This shaft turns the live contacts of an under-oil switch by 56°, driven by an earthed steel arm. Distances run along its axis from the front face of the frame's stop plate.

- Bearings, both 24 mm bore: a bush from 0 to 4 mm and an insulating deck from 67 to 75 mm.
- Arm: 8 mm thick, its back 0.5 mm in front of zero. A spring pulls it sideways with up to 600 N, 29 mm in front of zero.
- Contacts: two loose 4 mm blades at 86 and 96 mm, with a 5.6 mm carrier at 90 mm that must turn with the shaft.
- A coil spring, 19 mm inside, pushes on the rear blade with 110 N from 100 to 118 mm, and needs a seat at its far end.

Stopping the contacts puts an estimated 34 N·m through the shaft. The blades carry 7,620 V, with 95 kV impulses. 2,000 a year.

The shaft must drive live blades from an earthed arm, so it has to be an insulator that also bends and twists. Glass-epoxy G10 does both, and leaves 82 mm of insulation between stop plate and front blade. It is turned from rod, then the squares are milled.

Both driven places are 18 mm squares on the 23.8 mm round, so torque goes through flats and not through a clamped fit. At the arm, the spring bends the shaft with 600 N × 28.5 mm = 17.1 N·m. Across the square's corners, less the tapped hole, the section modulus is about 700 mm³, which gives 24 MPa.

Between the bearings the body grows to 30 mm. Its shoulders locate the shaft with 0.4 mm of play at each end.

The front end stops 0.4 mm short of the arm's face, so a screw and washer clamp the arm. The rear 20 mm is 17.8 mm across and guides the spring. M8 threads 21 mm deep at both ends take the screws.

The part in CadQuery (millimetres):

```python
"""Switch rotor. Its axis is z; the stop plate's front face, from which the brief measures, lies at z = MID_AT = 69."""

import cadquery as cq

FRAME_T = 4
ARM_AT = 60.5
MID_AT = 69
DECK_AT = 136
ARM_T = 8
ROTOR_D = 23.8
ROTOR_BODY_D = 30
ROTOR_FLATS = 18
ROTOR_END_PLAY = 0.4
ROTOR_THREAD_L = 21
DECK_T = 8
PAD_T = 15
BLADE_T = 4
BLADE_SPRING_L = 18
CONTACT_T = 6
CONTACT_AT = DECK_AT + DECK_T + PAD_T
CONTACT_BACK = CONTACT_AT + CONTACT_T
ROTOR_END = CONTACT_BACK + BLADE_T + BLADE_SPRING_L
ROTOR_SQUARES = (ARM_AT, ARM_AT + ARM_T), (CONTACT_AT - BLADE_T, CONTACT_BACK + BLADE_T / 2)
PITCH = {4: 0.7, 5: 0.8, 6: 1, 8: 1.25, 10: 1.5, 20: 2.5}


def boss(d, z0, z1):
    """A round from z0 to z1."""
    return cq.Workplane("XY", origin=(0, 0, z0)).circle(d / 2).extrude(z1 - z0)


def blind_thread(body, d, pitch, mouth, depth):
    """A tapped hole from the mouth face; the drill goes two pitches further."""
    drill = round(d - pitch + 0.001, 1)
    return (
        body.faces(mouth)
        .workplane(origin=(0, 0, 0))
        .cboreHole(drill, d, depth, depth + 2 * pitch)
    )


nose = ARM_AT + 0.4  # short of the arm's face, so that the screw clamps the arm
rotor = (
    boss(ROTOR_D, nose, ROTOR_SQUARES[1][1])
    .union(boss(ROTOR_FLATS - 0.2, ROTOR_SQUARES[1][1], ROTOR_END))  # guides the blade spring
    .faces("<Z or >Z")
    .edges()
    .chamfer(0.5)
    .union(boss(ROTOR_BODY_D, MID_AT + FRAME_T + ROTOR_END_PLAY, DECK_AT - ROTOR_END_PLAY))
)
for start, stop in ROTOR_SQUARES:
    rotor = rotor.cut(
        cq.Workplane("XY", origin=(0, 0, start))
        .circle(ROTOR_BODY_D / 2)
        .rect(ROTOR_FLATS, ROTOR_FLATS)
        .extrude(stop - start)
    )
rotor = blind_thread(rotor, 8, PITCH[8], "<Z", ROTOR_THREAD_L)
rotor = blind_thread(rotor, 8, PITCH[8], ">Z", ROTOR_THREAD_L)

result = rotor
```
